A small motor shaft turns at 32,000 rpm in two 4 x 9 x 4 mm ball bearings. I need the piece that goes on the shaft between them.

The outer rings rest against a step in the housing that holds their facing sides 4.40 mm apart. The housing's bore there is 7.8 mm. The inner rings are 5.6 mm across and the outer rings begin at 5.8 mm. An end screw clamps both inner rings along the shaft, and that clamping must not load the balls sideways. The shaft measures 3.995 mm, with a 0.3 mm chamfer on its end. Mechanics pull it out for repairs while the bearings stay in, and it must go back in without anyone fishing for your piece. Yearly need: 12,000.

The inner rings must sit exactly as far apart as the outer ones, so the sleeve is 4.4 mm long with its ends held to 0.02 mm. It carries only clamping force, and turned 7075-T6 aluminium does that with little mass.

Each end is 5.4 mm across, so it presses on the 5.6 mm inner ring and cannot touch the outer one. The bore is 4.1 mm, an easy slide on the shaft.

With the shaft out, a plain 5.4 mm tube could drop 1.2 mm off the axis and block the way back. The middle therefore swells to 7.5 mm, only 0.15 mm a side inside the housing. The shaft's chamfered tip has 0.35 mm a side in the bore, so it always finds its way in. This belly stops 0.4 mm short of each end to stay clear of the outer rings.

The model, in CadQuery:

```python
"""Bearing sleeve. As long as the step between the outer rings. Its belly keeps it near the axis while the rotor is out."""

import cadquery as cq

BEARING_W = 4
TUBE_H = 13
LOW_BEARING_Z = 0.6
SLEEVE_Z = LOW_BEARING_Z + BEARING_W
SLEEVE_L, SLEEVE_BELLY, SLEEVE_BORE = TUBE_H - BEARING_W - SLEEVE_Z, 7.5, 4.1
LAND_D = 5.4
LAND_H = 0.4

sleeve = (
    cq.Workplane("XY")
    .circle(LAND_D / 2)
    .extrude(SLEEVE_L)
    .union(
        cq.Workplane("XY", origin=(0, 0, LAND_H))
        .circle(SLEEVE_BELLY / 2)
        .extrude(SLEEVE_L - 2 * LAND_H)
    )
    .faces(">Z")
    .workplane(origin=(0, 0, 0))
    .hole(SLEEVE_BORE)
)

result = sleeve
```
